Background: upper skin of a toy quadcopter; it closes the hull and keeps four folding arms on their posts. Millimetres; x = 0 is the middle, nose toward -y, z = 0 at the tips of the front legs with the hull level.

- Meet the lower body at z 43.2 ahead of y -10, 33 from y -3 to 12, 21.2 behind y 17, sloping between.
- Enter posts of 3.6 bore at (±29, -31) and (±29, 29.5), down to z 40.25 and 18.25. 1.7 mm screws rise through them, and one at (0, -43.5) from z 42.95.
- Hold down the arms' eyes (radius 6.8, tops z 43 and 21). Stop them 34° ahead and 36.5° behind abeam, and hold them against 5.5 mN·m; each has a tooth of radius 7.65 at its back, 3.3 to 4.8 below its top and over a window for the motor's leads. On its top stands a stop sector of radius 6.1, 2.4 high, that reaches 35° to each side of the arm.
- At z 51.5 grip a module's 2.5 mm pegs at (-4.3, -18.9) and (4.3, -35.5); hold its 8 x 2 x 5.5 socket at (0, -22.8).
- Guide a 4.4 mm button at (0, -4).
- Trap the nose piece, 14 wide, at y -70 to -73.5.
- 100,000 a year.

The shell must be light yet take screws and act as a spring, so I mould it in ABS with a 0.95 mm wall, parted along the stepped joint.

Above each post hangs a boss. Its 3.5 mm end enters the post and takes the screw, so one screw closes the hull and traps the arm. Ribs beside it keep the eye down, and another rib stops it when open.

Behind each eye hangs a leaf at radius 7.15. The tooth must push it out by up to 0.5 mm to pass. Its flanks are 35° against folding and 30° against opening, so the arm clicks in more easily than it leaves. The leaf narrows toward its tip, to spread the bending. The rear leaves are 1.5 mm thick at the tip, but the front ones only 1.1 mm, because their roots are just 1.15 mm: a 1.5 mm tip there would, after draft, overhang by 0.29 mm on the side away from the eye and lock the leaf in a core that pulls straight down. To hold 5.5 mN·m a leaf needs 5.5 / 7.4 / tan 35° = 1.1 N, and the thin front one still gives about 6 N when the tooth passes.

A plain hole would have to match the module's pegs exactly. Each hole is 2.8 mm wide instead, with three short ribs that bite 0.04 mm into the peg. The button's sleeve opens in a funnel, which finds the button as the shell comes down.

The part in CadQuery (millimetres):

```python
"""Top shell."""

import math
import cadquery as cq

WALL = 0.95
DRAFT = 1.0
BODY_PILOT = 1.35
BODY_BOSS = 4.0
FRONT = dict(pivot=(29, -31), level=40, sweep=-34, fold=124.4, neck=-3.8)
REAR = dict(pivot=(29, 29.5), level=14.8, sweep=36.5, fold=-127.1, neck=-0.6)
EYE_H = 6.8
EYE_PLAY = 0.2
WINDOW_H = 2
POST_H = EYE_PLAY + EYE_H + 0.02
POST_WEB = 3.3
SPIGOT_D, KEEPER_R = 3.5, 3.7  # the top shell's boss enters the post, and its ribs keep the eye down
STOP_HALF = 35
TOOTH_R = 7.65
TOOTH_H = 1.5
LEAF_R, LEAF_AT, LEAF_LAND, LEAF_FLANKS = 7.15, 6.6, 0.5, (35, 30)  # its face, its angle from the tooth, and its flanks against folding and opening
LEAF_TIP, FRONT_LEAF, REAR_LEAF = (1.1, 1.5), (-3.9, 4.2, 1.15, 0), (-2.3, 4.0, 2.3, 4)  # its tip's thickness, front and rear, less than its root's so that the core pulls out; its root's ends and thickness, and the depth of a web that ties it to the boss
HULL_HALF = 19.2
HULL_TAIL = 51
FRONT_SEAM = FRONT["level"] + FRONT["neck"] + EYE_H + EYE_PLAY
REAR_SEAM = REAR["level"] + REAR["neck"] + EYE_H + EYE_PLAY
WAIST_SEAM = 33
SEAM = [(60, REAR_SEAM), (17, REAR_SEAM), (12, WAIST_SEAM), (-3, WAIST_SEAM), (-10, FRONT_SEAM), (-90, FRONT_SEAM)]  # y, z of the joint between the shells
DECK_ROWS = [(HULL_TAIL, 37.6), (21, 38.6), (19.5, 37.2), (-3, 37.6), (-10, 46), (-14, 46)]  # y, height at the edge
CROWN_Z = 51.5
SPINE_ROWS = [(50.3, 3.2, 42.6, 1.6, 43.2, 0.1, 1.5), (48, 6.2, 43.2, 3, 44.6, 0.2, 4), (41, 9.2, 43.3, 3.6, 45.6, 0.25, 8), (24, 12.4, 44.4, 4.8, 48, 0.25, 10),
              (11, 15.3, 45.4, 5.5, 49.8, 0.25, 10), (-5, 16, 47.2, 6, 51.2, 0.2, 10), (-13, 14, 49, 7.6, CROWN_Z, 0.1, 4), (-37, 14, 49, 7.6, CROWN_Z, 0.025, 4),
              (-41.5, 18, 47.4, 7, CROWN_Z, 0.025, 4), (-56, 13.1, 47.4, 6, 51, 0.025, 3), (-70, 8.4, 47.6, 5, 49.6, 0.025, 2)]
NOSE_TIP = -73.5
NOSE_EAR = (7.1, 8.5)
SHOULDER_R = 7.5
FRONT_SHOULDER, FRONT_SHOULDER_TOP = [(12, -29.8), (12, -1.5)], 47.2  # where its flanks meet the hull
REAR_SHOULDER, REAR_SHOULDER_TOP = [(15, 16.6), (15, 42)], 31
DISH_D, DISH_DEEP = 8.6, 0.5
GILLS = (-20, -24.3)
SHOULDER_BLEND = 2  # between a front shoulder and the nose's flank
NOSE_SCREW, NOSE_SCREW_Z = (0, -43.5), 42  # it is driven through the yoke, behind the camera
BUTTON_AT = (0, -4)
BUTTON_D = 4.4
BUTTON_SLEEVE = 47.5
SENSOR_AT = (0, -27.2)
SENSOR_PEGS, PEG_D, PEG_L = [(-4.3, 8.3), (4.3, -8.3)], 2.5, 3.2
PEG_PLAY, CRUSH, CRUSH_L = 0.3, 0.04, 1.2  # each peg is gripped by three short, sharp ribs in a wider hole
HEADER_Y = 4.4
SOCKET_H = 5.5


def lean(height, angle=DRAFT):
    return abs(height) * math.tan(math.radians(angle))


def both(half):
    """An outline from its half at +x."""
    return [*half, *[(-p[0], *p[1:]) for p in reversed(half)]]


def pair(*points):
    return [(s * p[0], *p[1:]) for p in points for s in (1, -1)]


def flip(points, side):
    return [(side * p[0], *p[1:]) for p in points]


def rect(x0, x1, y0, y1, r=0):
    return [(x0, y0, r), (x1, y0, r), (x1, y1, r), (x0, y1, r)]


def outline(points, plane, inset=0.0):
    """The wire on a plane through corners (x, y) or (x, y, radius), drawn in by inset."""
    at = [cq.Vector(p[0], p[1]) for p in points]
    turn = math.copysign(1, sum(a.cross(b).z for a, b in zip(at, at[1:] + at[:1])))
    corners = []
    for k, point in enumerate(points):
        u, v = (at[k] - at[k - 1]).normalized(), (at[(k + 1) % len(at)] - at[k]).normalized()
        corner = at[k] + cq.Vector(-u.y - v.y, u.x + v.x) * (turn * inset / (1 + u.dot(v)))
        if len(point) > 2 and point[2]:
            r, half = max(point[2] - math.copysign(1, u.cross(v).z * turn) * inset, 0.2), math.acos(u.dot(v)) / 2
            corners.append((corner - u * (r * math.tan(half)), corner + (v - u).normalized() * (r / math.cos(half) - r), corner + v * (r * math.tan(half))))
        else:
            corners.append((corner,))
    edges = []
    for this, following in zip(corners, corners[1:] + corners[:1]):
        if len(this) == 3:
            edges.append(cq.Edge.makeThreePointArc(*this))
        if (this[-1] - following[0]).Length > 1e-5:
            edges.append(cq.Edge.makeLine(this[-1], following[0]))
    return cq.Wire.assembleEdges(edges).moved(cq.Location(plane))


def lobe(roots, centre, r):
    """Two flanks from the roots, tangent to a round end."""
    (ax, ay), (bx, by) = roots
    a, b = (math.atan2(centre[1] - y, centre[0] - x) + s * math.asin(r / math.dist((x, y), centre)) for (x, y), s in zip(roots, (-1, 1)))
    run = ((bx - ax) * math.sin(b) - (by - ay) * math.cos(b)) / math.sin(b - a)
    return [roots[0], (ax + run * math.cos(a), ay + run * math.sin(a), r), roots[1]]


def polar(centre, r, angle):
    return centre[0] + r * math.cos(math.radians(angle)), centre[1] + r * math.sin(math.radians(angle))


def ruled_loft(wires):
    return cq.Workplane(obj=cq.Solid.makeLoft(wires, True))


def pad(points, z0, z1, inset=0.0, draft=DRAFT, edge=0):
    """A drafted pad, rib or pocket: its outline at z0, narrower at z1, where edge rounds it."""
    solid = ruled_loft([outline(points, cq.Plane.named("XY", (0, 0, z)), inset + lean(z - z0, draft)) for z in (z0, z1)])
    if edge:
        solid = solid.faces(">Z" if z1 > z0 else "<Z").edges().fillet(edge)
    return solid


def boss(places, d, z0, z1, draft=0.6, tip=None):
    """Round bosses or holes: diameter d at z0, narrower at z1."""
    r0, r1 = d / 2, tip / 2 if tip else d / 2 - lean(z1 - z0, draft)
    cone = cq.Solid.makeCone(r0, r1, abs(z1 - z0), cq.Vector(0, 0, 0), cq.Vector(0, 0, math.copysign(1, z1 - z0)))
    return cq.Workplane("XY", origin=(0, 0, z0)).pushPoints(places).eachpoint(lambda loc: cone.moved(loc), True)


def across(profile, on="YZ", span=(-60, 60)):
    """A side profile, carried straight across."""
    base = cq.Workplane(on).workplane(offset=span[0])
    return base.add(outline(profile, base.plane)).toPending().extrude(span[1] - span[0])


def under(line, z=-20):
    return [*line, (line[-1][0], z), (line[0][0], z)]


def end_plane(y, z, tilt):
    """A cross section's plane at y, leaning forward above z by tilt."""
    return cq.Plane((0, y + z * math.tan(math.radians(tilt)), 0), (1, 0, 0), (0, -1, -math.tan(math.radians(tilt))))


def top_skin(inset=0.0):
    low = 17 if inset else 19
    sections = []
    for k, (y, top) in enumerate(DECK_ROWS):
        edge = HULL_HALF - lean(top - 2.2 - REAR_SEAM)
        shift = (0.5 * inset if top > 40 else 0) + (0.4 * inset if k in (1, 2) else 0)
        plane = cq.Plane.named("XZ", (0, y + shift, 0)) if k else end_plane(y - inset, REAR_SEAM, DRAFT)
        sections.append(outline(both([(HULL_HALF + lean(REAR_SEAM - low), low), (edge, top - 2.2), (edge - 2, top), (6, top + 1)]), plane, inset))
    skin = ruled_loft(sections)
    low = 34 if inset else 36.5
    sections = []
    for k, (y, edge, edge_z, flat, crown, flank, r) in enumerate(SPINE_ROWS):
        points = both([(edge + flank * (edge_z - low), low), (edge, edge_z), (flat, crown, r)])
        shift = {0: -1.1, 1: -0.5, 7: -0.5, 8: -0.5, len(SPINE_ROWS) - 1: -0.5}.get(k, 0) * inset
        plane = cq.Plane.named("XZ", (0, y + shift, 0)) if k else end_plane(y + shift, 38, 3)
        sections.append(outline(points, plane, 1.1 * inset))
    skin = skin.union(ruled_loft(sections))
    for side in (1, -1):
        front = flip(lobe(FRONT_SHOULDER, FRONT["pivot"], SHOULDER_R + lean(8)), side)
        rear = flip(lobe(REAR_SHOULDER, REAR["pivot"], SHOULDER_R), side)
        skin = skin.union(pad(front, FRONT_SEAM - 8 - inset, FRONT_SHOULDER_TOP - 1.5 * inset, inset=inset, edge=2 - inset))
        skin = skin.union(pad(rear, REAR_SEAM - 0.5 - inset, REAR_SHOULDER_TOP - 1.5 * inset, inset=inset, edge=2.5 - inset))
    return skin


def lobe_top(arm):
    """The face under an arm's eye."""
    return arm["level"] + arm["neck"] - EYE_PLAY


def nose_ears(z):
    """The round tips of the nose, from the seam up or down to z."""
    way = math.copysign(1, z - FRONT_SEAM)
    ears = cq.Workplane()
    for side in (1, -1):
        ears = ears.union(pad(flip(rect(*NOSE_EAR, NOSE_TIP - 1, -68), side), FRONT_SEAM, z + way))
    return ears.intersect(across([(-67, FRONT_SEAM - way), (-67, z), (NOSE_TIP, z, abs(z - FRONT_SEAM)), (NOSE_TIP, FRONT_SEAM - way)]))


def on_sensor(points):
    return [(x + SENSOR_AT[0], y + SENSOR_AT[1]) for x, y in points]


SOCKET_Y, SOCKET_Z = SENSOR_AT[1] + HEADER_Y, CROWN_Z - 1.05 - SOCKET_H
BLEND_PLAN = [(13.4, -29.6), (13.4, -35), (14.05, -35), (14.05, -30.85, SHOULDER_BLEND), (17.6, -32.85), (17.9, -32.2)]


def leaf_plane(arm):
    """x is the way the tooth moves in folding, y is outward from the pivot, and z = 0 is the tooth's underside; for the front arm z points down."""
    turn = math.copysign(1, arm["fold"])
    along = polar((0, 0), 1, arm["sweep"] + 180 + turn * (LEAF_AT + 90))
    return cq.Plane((*arm["pivot"], lobe_top(arm) + EYE_PLAY + WINDOW_H), (*along, 0), (0, 0, -turn))


def detent_leaf(arm, roof):
    """It narrows from the shoulder's roof to its tip, so that it bends evenly; it ends above the leads' window."""
    back, ahead, thick, tie = FRONT_LEAF if arm is FRONT else REAR_LEAF
    plane, lift = leaf_plane(arm), TOOTH_R - LEAF_R + 0.2
    hold, ramp = (lift / math.tan(math.radians(angle)) for angle in LEAF_FLANKS)
    sections = []
    tip = (0, LEAF_LAND, LEAF_TIP[arm is REAR])
    for z, lead_in, (x0, x1, t) in ((0, 0.15, tip), (0.3, 0, tip), (TOOTH_H + 0.2, 0, tip), (roof - plane.origin.z, 0, (back, ahead, thick))):
        points = [(x0, LEAF_R), (x1, LEAF_R), (x1 + ramp, LEAF_R + lift), (x1 + ramp, LEAF_R + t), (x0 - hold, LEAF_R + t), (x0 - hold, LEAF_R + lift)]
        level = cq.Plane(plane.origin + cq.Vector(0, 0, z), plane.xDir, plane.zDir)
        sections.append(outline(points, level, lead_in - lean(z, 0.6)))
    leaf = ruled_loft(sections)
    if tie:
        web = [plane.toWorldCoords(at).toTuple()[:2] for at in ((-0.3, 1), (1.1, 1), (1.3, LEAF_R + 0.5), (-0.1, LEAF_R + 0.5))]
        leaf = leaf.union(pad(web, roof, roof - tie, draft=0.6))
    return leaf


def make_top_shell():
    shoulders = ((FRONT, FRONT_SHOULDER_TOP), (REAR, REAR_SHOULDER_TOP))
    trim = pad([(13, -5.9), (27, -20.9), (25, -22.8), (13, -12)], FRONT_SHOULDER_TOP - 0.1, FRONT_SHOULDER_TOP + 0.7, draft=35)
    for y in GILLS:
        trim = trim.union(across([(13, 46.9), (13, 49.2), (14, 49.1), (19.8, 47.6), (20.2, 46.9)], "XZ", (-y - 0.6, -y + 0.6)))
    trim = (
        trim.union(pad(BLEND_PLAN, FRONT_SEAM - 0.5, FRONT_SHOULDER_TOP - 2))
        .union(pad([(11, -27), (11, -35), *BLEND_PLAN[2:5], (20, -29)], FRONT_SHOULDER_TOP - 2.1, FRONT_SHOULDER_TOP - 0.5, inset=0.06, draft=28))
        .union(pad([(18.6, 21.4), (24.4, 23.6), (23.9, 25.6), (18.6, 26)], REAR_SHOULDER_TOP - 0.1, REAR_SHOULDER_TOP + 0.7, draft=35))
        .union(pad([(13, 21.3), (16.6, 21.3), (14.6, 47), (11.8, 47)], 38, 39.6, draft=12))
    )

    # screw bosses that enter the pivot posts, ribs that keep the eyes down, stop ribs and detent leaves
    posts = cq.Workplane()
    for arm, top in shoulders:
        at, keeper, roof = arm["pivot"], lobe_top(arm) + POST_H, top - 1.3
        opening, web = -math.copysign(1, arm["fold"]), lobe_top(arm) + POST_WEB + WALL
        posts = posts.union(boss([at], SPIGOT_D + 2 * lean(roof - keeper, 0.6), roof, web + 0.3))
        posts = posts.union(boss([at], SPIGOT_D - 0.1, web + 0.3, web, tip=SPIGOT_D - 0.7))
        for angle in (11, 90):
            rib = [polar(at, KEEPER_R, arm["sweep"] + opening * (STOP_HALF + angle + a)) for a in (-8, 8, 172, 188)]
            posts = posts.union(pad(rib, keeper, roof, draft=-0.6))
        corners = [polar(at, r, arm["sweep"] + opening * (STOP_HALF + a)) for r, a in ((1.5, 0), (6.8, 0), (6.8, 19), (1.5, 70))]
        posts = posts.union(pad(corners, keeper + EYE_PLAY, roof, draft=-0.6))
        posts = posts.union(detent_leaf(arm, roof))

    shell = top_skin().union(trim.mirror("YZ", union=True)).cut(top_skin(WALL)).cut(across(under(SEAM)))

    # nose screw, button sleeve and the obstacle module's seat
    pegs = on_sensor(SENSOR_PEGS)
    fittings = (
        boss([NOSE_SCREW], BODY_BOSS, CROWN_Z - 0.7, NOSE_SCREW_Z + WALL)
        .union(boss([BUTTON_AT], BUTTON_D + 2.8, 50.3, BUTTON_SLEEVE))
        .union(boss(pegs, PEG_D + 2.3, CROWN_Z - 0.7, CROWN_Z - PEG_L - 0.4))
        .union(pad(rect(-5.2, 5.2, SOCKET_Y - 2.2, SOCKET_Y + 2.2), CROWN_Z - 0.7, SOCKET_Z + 1.5))
        .union(posts.mirror("YZ", union=True))
        .union(nose_ears(SPINE_ROWS[-1][2] + 0.2))
    )
    shell = shell.union(fittings)

    openings = cq.Workplane()
    for arm, top in shoulders:
        web = lobe_top(arm) + POST_WEB + WALL
        openings = openings.union(boss(pair(arm["pivot"]), DISH_D, top, top - DISH_DEEP, tip=DISH_D - 1.6))
        openings = openings.union(boss(pair(arm["pivot"]), BODY_PILOT, web, min(web + 8, top - DISH_DEEP - 0.85), draft=0.7))
    for side in (1, -1):
        openings = openings.union(pad(flip(rect(15.3, 17.6, 19.7, 20.8, 0.4), side), 39.6, 35.5))
    openings = (
        openings.union(boss([NOSE_SCREW], BODY_PILOT + 0.05, NOSE_SCREW_Z, CROWN_Z - WALL - 0.2))
        # the sleeve's funnel finds the button as the shell comes down
        .union(boss([BUTTON_AT], BUTTON_D + 0.4, BUTTON_SLEEVE, 53))
        .union(boss([BUTTON_AT], BUTTON_D + 1.8, BUTTON_SLEEVE, BUTTON_SLEEVE + 1.2, tip=BUTTON_D + 0.3))
        # the socket goes in from inside, under a slot for the module's pins
        .union(pad(rect(-4.15, 4.15, SOCKET_Y - 1.15, SOCKET_Y + 1.15), SOCKET_Z + 1, SOCKET_Z + SOCKET_H, draft=0.6))
        .union(pad(rect(-3.8, 3.8, SOCKET_Y - 0.8, SOCKET_Y + 0.8), CROWN_Z + 0.1, SOCKET_Z + SOCKET_H - 0.1, draft=8))
    )
    shell = shell.cut(openings)

    grip = CROWN_Z - PEG_L + CRUSH_L
    ribbed = (
        cq.Sketch()
        .circle((PEG_D + PEG_PLAY) / 2)
        .parray(PEG_D / 2 - CRUSH, 0, 360, 3)
        .polygon([(-0.1, 0), (0.5, -0.45), (0.5, 0.45), (-0.1, 0)], mode="s")
        .reset()
        .circle(PEG_D / 2 - CRUSH)
        .clean()
    )
    return (
        shell.cut(cq.Workplane("XY", origin=(0, 0, CROWN_Z)).pushPoints(pegs).placeSketch(ribbed).extrude(-PEG_L - 0.5))
        .cut(boss(pegs, PEG_D + PEG_PLAY + 0.4, CROWN_Z, grip + 0.5, tip=PEG_D + PEG_PLAY + 0.04))
        .cut(boss(pegs, PEG_D + PEG_PLAY + 0.04, grip + 0.5, grip, tip=PEG_D - 2 * CRUSH - 0.02))
    )


result = make_top_shell()
```
